On top of a robot's base, a swinging stop lies in an open pocket and turns on an upright pin. Something has to keep it from climbing off that pin.

With the pin's centre as datum, and x pointing to the rear:

- the pin is 16 mm in diameter and stands 6 above the base's top face;
- two M6 threads lie at x = 12, 38 to each side;
- the top face ends at x = −26 and x = 40, with edges rounded by 6, and is flat for 77 to each side;
- the swinging stop lies 1 mm below that face;
- the turret's lowest parts sweep past 21 above it, and screw heads must clear them too.

It is exposed to coolant and swarf. Yearly need: 300.

All this part does is hold the swinging stop down, so it is a flat piece of 3 mm mild steel, laser-cut and painted. Bridging the pocket directly over the pivot keeps the stop within its 1 mm of float.

The plate runs from x = −20 to 34, which is the flat of the top face between its rounded edges, and is 96 across, enough to take both screws with 10 mm to the edge.

The pin passes through a 16.5 mm hole. The plate therefore need not be thicker to cover the pin's end, and the pin can be pressed in before the plate is fitted. The hole has 0.5 mm of play because the plate is painted: paint of 0.06 to 0.08 mm a side takes 0.12 to 0.16 off its diameter and laser cutting may take 0.1 more. That still leaves over 0.2 mm, where a 16.2 mm hole could end up 0.02 to 0.06 mm smaller than the pin. Two 6.6 mm holes take M6 button heads. With these the height is about 6 mm, well under the 21 that the turret leaves.

The part in OpenSCAD (millimetres):

```openscad
// Dog cap.

$fn = 96;
eps = 0.01;

PLATE = 3;
CLEARANCE = 6.6;  // M6

DOG_PIN = 16;
DOG_CAP_SPOTS = [[12, -38], [12, 38]];


module oblong(x0, x1, y0, y1, radius) {
    offset(r = radius)
        offset(delta = -radius)
            translate([x0, y0])
                square([x1 - x0, y1 - y0]);
}

module drill(spots, diameter) {
    for (spot = spots)
        translate([spot[0], spot[1], -eps])
            cylinder(d = diameter, h = PLATE + 2 * eps);
}


difference() {
    linear_extrude(PLATE)
        oblong(-20, 34, -48, 48, 4);
    drill(DOG_CAP_SPOTS, CLEARANCE);
    drill([[0, 0]], DOG_PIN + 0.5);  // paint and laser cutting take up to 0.26 of the play
}
```
